- Covers the four jaw openings of a live busbar outlet until a tap-off's earth blade has made contact, and again before it parts.
- Datum: casing's outer face at mid-height; x along the run, y up, z outward (mm).
- Well: x = ±21.5, y = -47.8 to 57.8, z = 3 to 6.2. Its polycarbonate bed has rails 1.6 wide and 1.2 high along x, at y = 0 and 47.5.
- Openings: 11 x 13 at x = 0, y = ±12.5 and ±37.5.
- Earth blade: 13.5 x 3, enters along -z at (0, 55.5), touches earth by z = -10 and goes on past z = -14.
- Slot in the bed below the blade: x = -7.2 to 21.5, y = 51 to 57.5.
- Return spring: 3 in diameter, along x at y = 25, far end at x = 22.5; 1.4 N at 30 long, 4.2 N at 16.
- 80,000 a year, working beside warm bars.

The earth blade itself has to open the way, so the shutter is a sliding plate with a ramp in the blade's path. I mould it in glass-filled PBT, which insulates, stays stiff beside warm bars and slides well on polycarbonate.

The plate is 29 mm wide in a 43 mm well, which gives 14 mm of stroke. Lands 14 mm wide cover the 11 mm openings. Beside them lie four ports, 13 x 14 mm, which clear the openings only from 12 mm of stroke.

The ramp stands at 35° to the blade's travel and reaches z = -14.2. When the blade is at z = -10 it has gone 15.8 mm down the ramp, and 15.8 x tan 35° = 11 mm of stroke. The ports begin to uncover the openings at 1 mm, though, and by then have bared 10 of their 11 mm. The plate alone therefore does not keep the openings covered until earth is made: it holds back only jaws over 10 mm wide. Before the shutter is made, the tap-off's jaws must be fixed at least 18 mm behind the tip of its earth blade. With the blade at z = -10 they are then at z = 8, still outside the plate, whose face is at z = 5.8. They reach that face at 18 x tan 35° = 12.6 mm of stroke, when the openings are clear, and withdrawal reverses the order. The spring adds only 4.2 x tan 35° = 2.9 N to the push, before friction.

Only the groove beside the ramp fits its rail closely, with 0.1 mm a side. The other has 0.8 mm, so the two rails cannot bind the plate between them.

The part in FreeCAD (millimetres):

```python
"""Shutter. A ramp fills the earth slot and reaches into the duct: the tap-off's earth blade slides down it for the whole stroke."""

from math import cos, radians, tan

import FreeCAD as App
import Part
from FreeCAD import Vector

PLAY = 0.2
DEEP_DRAFT = 0.5
WALL = 2.2
BAR_PITCH = 25
BAR_ZS = [(k - 1.5) * BAR_PITCH for k in range(4)]  # L3, L2, L1, N
OUTLET_UP = 5
BED_Z = 3
LEDGE_Z = 6.2
WELL = (43, 105.6)
EARTH_SLOT = (14, 4)
EARTH_SLOT_Y = 55.5
STROKE, PORT, SHUTTER_Z = EARTH_SLOT[0], (13, 14), LEDGE_Z - 2 * PLAY  # the openings are clear from 12 of the stroke on
RAMP = (STROKE + 0.5, 5.2)
RAMP_AT = (0.25, 53.9)
RAMP_SLOPE = 35
RAMP_Z = SHUTTER_Z - STROKE / tan(radians(RAMP_SLOPE))
SPRING_D = 3
SPRING_L = 30
SPRING_SEAT, SPRING_Z = -7.5, (BED_Z + LEDGE_Z) / 2
RAILS, RAIL_W, RAIL_H, SHUTTER_GAP = [(0, 0), (0, 47.5)], 1.6, 1.2, 0.8  # only the rail beside the ramp guides
SHUTTER_YS = (OUTLET_UP - WELL[1] / 2 + SHUTTER_GAP, RAMP_AT[1] + RAMP[1] / 2)


def block(place, size, z0, z1, r=0):
    """A block centred on the place, from z0 up to z1, with its upright edges rounded by r."""
    corner = Vector(place[0] - size[0] / 2, place[1] - size[1] / 2, z0)
    shape = Part.makeBox(size[0], size[1], z1 - z0, corner)
    if r:
        upright = [e for e in shape.Edges if e.BoundBox.ZLength > (z1 - z0) / 2]
        shape = shape.makeFillet(r, upright)
    return shape


def tapered_block(place, size, z0, z1, taper):
    """A block centred on the place, of that size at z0 and narrowing toward z1."""
    inset = abs(z1 - z0) * tan(radians(taper))
    wires = []
    for z, d in ((z0, 0), (z1, inset)):
        dx, dy = size[0] / 2 - d, size[1] / 2 - d
        x, y = place
        wires.append(Part.makePolygon([
            Vector(x - dx, y - dy, z),
            Vector(x + dx, y - dy, z),
            Vector(x + dx, y + dy, z),
            Vector(x - dx, y + dy, z),
            Vector(x - dx, y - dy, z),
        ]))
    return Part.makeLoft(wires, True, True)


def above_ramp(below=0):
    """The space above the ramp's slope, or above a plane that far below it."""
    slope = radians(RAMP_SLOPE)
    reach = 2 * STROKE + 2
    x0 = STROKE / 2 + below / cos(slope)
    low = Vector(-reach, 0, SHUTTER_Z + (-reach - x0) / tan(slope))
    high = Vector(reach, 0, SHUTTER_Z + (reach - x0) / tan(slope))
    profile = Part.makePolygon([low, high, Vector(low.x, 0, high.z), low])
    return Part.Face(profile).extrude(Vector(0, 2 * EARTH_SLOT_Y, 0))


def ramp_room():
    """The way of a tap-off's earth blade through the shutter."""
    room = tapered_block((0, EARTH_SLOT_Y + 2), (WELL[0] + 2, EARTH_SLOT[1] + 4.6), LEDGE_Z, RAMP_Z, DEEP_DRAFT)
    return room.common(above_ramp())


ramp = tapered_block(RAMP_AT, RAMP, BED_Z, RAMP_Z, DEEP_DRAFT).common(above_ramp(WALL))
plate = block((-STROKE / 2, sum(SHUTTER_YS) / 2), (WELL[0] - STROKE, SHUTTER_YS[1] - SHUTTER_YS[0]), BED_Z, SHUTTER_Z)
shutter = plate.fuse(ramp).removeSplitter()
shutter = shutter.cut(ramp_room())

for y in BAR_ZS:
    shutter = shutter.cut(block((-PORT[0], y), PORT, BED_Z, SHUTTER_Z, 1))
shutter = shutter.cut(block((SPRING_SEAT + SPRING_L / 2, BAR_PITCH), (SPRING_L, SPRING_D + 2 * PLAY), BED_Z, SHUTTER_Z))
for rail, play in zip(RAILS, (2 * SHUTTER_GAP, PLAY)):
    shutter = shutter.cut(block(rail, (WELL[0], RAIL_W + play), BED_Z, BED_Z + RAIL_H + PLAY))

tang = Part.makeCylinder(1, 5, Vector(SPRING_SEAT, BAR_PITCH, SPRING_Z), Vector(1, 0, 0))  # tang for the spring
shutter = shutter.fuse(tang).removeSplitter()

result = shutter
Part.show(result)
```
